- Holds the screwdriver's lead connector and the suction hose's union behind a moving head, so that the head's cover lifts off without unplugging them.
- Datum: head's centre plane x = 0; back face of its upright plate y = 0, positive to the rear; z = 0 at the lower edge of a cable window in that plate.
- The plate's left edge is at x = -45.5, its top at z = 69. It can be tapped M4.
- The window's left edge is at x = -28, up to z = 36. A cable tray also begins at x = -28.
- The cover's side slides upward past x = -45.5, reaching back to y = 1.
- Connector: M16 thread, nut 19 mm across flats. Union: M12 thread, nut 14 mm. Both face left.
- Load: a hand's pull of about 50 N. Quantity: 200 a year.

Both fittings need a wall that faces left, and the only free footing is the strip between the plate's edge and the window. An angle of 1.5 mm DC01 does it with one fold: a foot 16 mm wide, from x = -45 to -29, and a wall standing 36 mm back. The wall's outer face stays 0.5 mm inside the cover's path.

The 16.3 and 12.3 mm holes lie 21 mm behind the plate, which leaves more than 8 mm between the larger nut's corners and the foot. They are 30 mm apart in height, so a spanner gets round each.

The bracket is 80 mm tall. Its two M4 holes, 66 mm apart, lie above and below the fittings. A 50 N pull makes 50 x 21 / 30 = 35 MPa at the fold. It is laser-cut, folded and zinc plated.

The model, in build123d:

```python
"""Lead bracket. The brief's datum lies at x = 0, y = 139, z = 268 in this program; the axes point the same way."""

from typing import NamedTuple
from build123d import *

CLEARANCE = {3: 3.4, 4: 4.5, 5: 5.5, 6: 6.6, 8: 9}  # ISO 273 medium
COUNTERBORE = {3: 6.5, 4: 8, 5: 10, 6: 11, 8: 14}
SUNK_HEAD = 2.24  # ISO 10642: head over thread diameter
SHEET, BEND_R, PLATE = 1.5, 1.5, 8
UP, DOWN, LEFT, RIGHT, FRONT, BACK = (0, 0, 1), (0, 0, -1), (-1, 0, 0), (1, 0, 0), (0, -1, 0), (0, 1, 0)


class Guide(NamedTuple):
    """A miniature profile rail and its block."""
    width: float
    height: float
    pitch: float
    top: float
    block_w: float
    block_l: float
    along: float
    across: float
    thread: float


MGN15 = Guide(15, 10, 40, 16, 32, 42, 20, 25, 4)  # MGN15 rail, MGN15C block
PANEL_PLAY = 0.3
SEAT_H = 12
CARRIAGE_Z = SEAT_H + MGN15.top
CARRIAGE_TOP = CARRIAGE_Z + PLATE
RISER = (80, 12, 24)
RISER_TOP, COVER_Z = CARRIAGE_TOP + RISER[2], 49
BIT_Y = 430
BEAM_FRONT = 580
BEAM_Y = BEAM_FRONT + COVER_Z
BACK_Y = BEAM_Y - RISER_TOP - BIT_Y
LEAD_SOCKET_AT, HOSE_UNION_AT, LEAD_SOCKET_D, HOSE_UNION_D = (160, 303), (160, 273), 16, 12  # y, z on a bracket behind the cover, which lifts off without them
LEAD_BRACKET_X, LEAD_BRACKET_Y, LEAD_BRACKET_Z = (-45, -29), 175, (249, 329)


def facing(point, way):
    """A place whose z axis points along way."""
    return Pos(*point) * {UP: Rot(0, 0, 0), DOWN: Rot(180, 0, 0), FRONT: Rot(90, 0, 0), BACK: Rot(-90, 0, 0), RIGHT: Rot(0, 90, 0), LEFT: Rot(0, -90, 0)}[way]


def span(size, middle=0):
    return middle - size / 2, middle + size / 2


def mid(ends):
    return (ends[0] + ends[1]) / 2


def boss(d, z, places=((0, 0),), mode=Mode.ADD):
    with Locations(*places), Locations((0, 0, mid(z))):
        Cylinder(d / 2, abs(z[1] - z[0]), mode=mode)


def bore(d, z, places=((0, 0),)):
    boss(d, z, places, Mode.SUBTRACT)


def countersink(mouth, hole, places):
    with Locations(*places):
        Cone(hole / 2, mouth / 2, (mouth - hole) / 2, align=(Align.CENTER, Align.CENTER, Align.MAX), mode=Mode.SUBTRACT)


def folded(points, t=SHEET, r=BEND_R):
    """The section of a bent sheet: one face runs through the points, and the metal lies on its left."""
    face = [Vector(*p) for p in points]
    normals = [Vector(0, 0, 1).cross(b - a).normalized() for a, b in zip(face, face[1:])]
    pairs = list(zip([normals[0], *normals], [*normals, normals[-1]]))
    other = [p + (m + n) * (t / (1 + m.dot(n))) for p, (m, n) in zip(face, pairs)]
    with BuildSketch() as section:
        Polygon(*face, *other[::-1], align=None)
        for p, q, (m, n) in list(zip(face, other, pairs))[1:-1]:
            outer, inner = (p, q) if m.cross(n).Z > 0 else (q, p)
            fillet(section.vertices().sort_by_distance(inner)[0], r)
            fillet(section.vertices().sort_by_distance(outer)[0], r + t)
    return section.sketch


class Screws(NamedTuple):
    """A set of like screws. A seat is where a head bears; the thread begins grip below it."""
    kind: str
    d: int
    length: int
    grip: float
    seats: list

    def moved(self, *places):
        return self._replace(seats=[place * seat for place in places for seat in self.seats])


def screws(kind, d, length, grip, way, points):
    return Screws(kind, d, length, grip, [facing(p, way) for p in points])


def clearance_holes(*sets, sunk=0):
    """Holes for the shanks; sunk: the height of a counterbore above the seat."""
    for s in sets:
        bore(CLEARANCE[s.d], (-s.grip, 0), s.seats)
        if s.kind == "Countersunk":
            countersink(SUNK_HEAD * s.d, CLEARANCE[s.d], s.seats)
        elif sunk:
            bore(COUNTERBORE[s.d], (0, sunk), s.seats)


def on_bracket(at):
    return facing((LEAD_BRACKET_X[0], *at), LEFT)


LEAD_BRACKET_SCREWS = screws("Button", 4, 8, SHEET, BACK, [(LEAD_BRACKET_X[1] - 6, BACK_Y + SHEET, z) for z in span(66, mid(LEAD_BRACKET_Z))])

(left, right), (low, top) = LEAD_BRACKET_X, LEAD_BRACKET_Z
with BuildPart() as bracket:
    extrude(Plane.XY.offset(low) * folded([(left, LEAD_BRACKET_Y), (left, BACK_Y), (right, BACK_Y)]), top - low)
    clearance_holes(LEAD_BRACKET_SCREWS)
    for d, at in ((LEAD_SOCKET_D, LEAD_SOCKET_AT), (HOSE_UNION_D, HOSE_UNION_AT)):
        bore(d + PANEL_PLAY, (-SHEET, 0), [on_bracket(at)])

result = bracket.part
```
